A folding drone arm is locked by a long lever. Design the second lock, which keeps that lever shut if it shakes and which a thumb can release.

It mounts on a flat pad 10 mm wide with two M4 threads 11 mm apart. Take the first thread as datum, with distances running towards the lever's tip: the second thread is at 11 mm, the pad ends at 16.5 mm, and the lever ends at 39 mm. A tongue 8 mm wide and 3 mm thick projects 3.2 mm further. With the lever shut, the tongue lies between 22.5 and 25.5 mm above the pad. The lever closes towards the pad and must snap in without being helped. The main hook carries the arm's load, so only the lever's own shaking reaches this part. The hook keeps its hold until the tongue has lifted about 9 mm. Expect spray chemicals and daily use. Yearly need: 8,000.

One bent strip can be mount, spring and lock together. I stamp it from 0.6 mm stainless 301, 16 mm wide, which stays springy and resists the spray.

The foot takes both screws and runs on past the pad, so that it flexes along with the upright leg. A window of 9.2 × 5.9 mm in the leg drops over the tongue. Beyond it, an 8 mm tab flares outward by 35°: the closing lever rides on this tab and pushes the leg aside, and a thumb uses the same tab for release.

The leg has to move 2.6 mm to clear the tongue, for which the thumb gives about 6 N. With that force 33 mm above the foot, the strip sees 6 × 33 / 0.96 = 206 MPa, low for spring-hard 301. The bends have a 3 mm inside radius, so the hard strip can be formed without cracking.

The window reaches 1.9 mm beyond the shut tongue, because the foot bends too, over the 23.4 mm from the pad's end to the leg. Pushing the leg 2.6 mm aside at the window's outer edge, 27.1 mm above the foot, therefore also sinks that edge by 2.6 × (23.4² / 2) / (23.4 × 27.1 + 27.1² / 3) = 0.81 mm. An edge with only 0.4 mm to spare, 25.6 mm above the foot, would sink 0.87 mm and stay propped on the tongue's end. The 1.9 mm leave 1.9 - 0.81 = 1.1 mm for snapping in, and the shut tongue can lift 1.9 mm, well within the hook's 9 mm.

The model, in CadQuery:

```python
"""Safety catch. A spring hasp whose window snaps over the shut lever's tongue; a thumb pushes its tab outward with about 6 N to free the lever.

x runs towards the lever's tip, with the first thread at x = 69; the pad's face is at y = -32.5, and the leg rises from it towards -y."""

import math
import cadquery as cq


def sin(degrees):
    return math.sin(math.radians(degrees))


def cos(degrees):
    return math.cos(math.radians(degrees))


def tan(degrees):
    return math.tan(math.radians(degrees))


COLLAR_PAD_Y = -32.5
SAFETY_SCREWS, SAFETY_T, SAFETY_W, SAFETY_BEND = (69, 80), 0.6, 16, 3
SAFETY_KNEE = -63.5
SAFETY_FLARE = 35
SAFETY_TAB = 8
LEVER_BACK = -58
LEVER_WALL = 3
LEVER_END = 108
TONGUE_W = 8
# The window's outer edge has 1.9 mm to spare over the tongue, as it sinks 0.8 mm when the leg is pushed aside
SAFETY_X, SAFETY_WINDOW = LEVER_END + 0.6, (LEVER_BACK - 1.9, LEVER_BACK + LEVER_WALL + 1, TONGUE_W + 1.2)  # window: from y, to y, width


def safety_side(offset):
    """One side of the safety catch's strip, offset from its middle: foot, leg and flared tab."""
    x, y = SAFETY_X + SAFETY_T / 2, COLLAR_PAD_Y - SAFETY_T / 2
    return [
        (SAFETY_SCREWS[0] - 6, y + offset),
        (x + offset, y + offset),
        (x + offset, SAFETY_KNEE + offset * tan(SAFETY_FLARE / 2)),
        (
            x + SAFETY_TAB * sin(SAFETY_FLARE) + offset * cos(SAFETY_FLARE),
            SAFETY_KNEE - SAFETY_TAB * cos(SAFETY_FLARE) + offset * sin(SAFETY_FLARE),
        ),
    ]


front, back = safety_side(SAFETY_T / 2), safety_side(-SAFETY_T / 2)
catch = cq.Workplane("XY").polyline(front + back[::-1]).close().extrude(SAFETY_W / 2, both=True)

# The hollow side of each bend is rounded first, so that the strip stays whole
for corner, radius in (
    (back[1], SAFETY_BEND),
    (front[2], SAFETY_BEND),
    (front[1], SAFETY_BEND + SAFETY_T),
    (back[2], SAFETY_BEND + SAFETY_T),
):
    catch = catch.edges("|Z").edges(cq.selectors.NearestToPointSelector((*corner, 0))).fillet(radius)

low, high, width = SAFETY_WINDOW
window = (
    cq.Workplane("YZ", origin=(SAFETY_X, (low + high) / 2, 0))
    .rect(high - low, width)
    .extrude(SAFETY_T)
    .edges("|X")
    .fillet(0.5)
)
screws = (
    cq.Workplane("XZ", origin=(0, COLLAR_PAD_Y, 0))
    .pushPoints([(x, 0) for x in SAFETY_SCREWS])
    .circle(4.3 / 2)
    .extrude(SAFETY_T)
)

result = catch.cut(window).cut(screws)
```
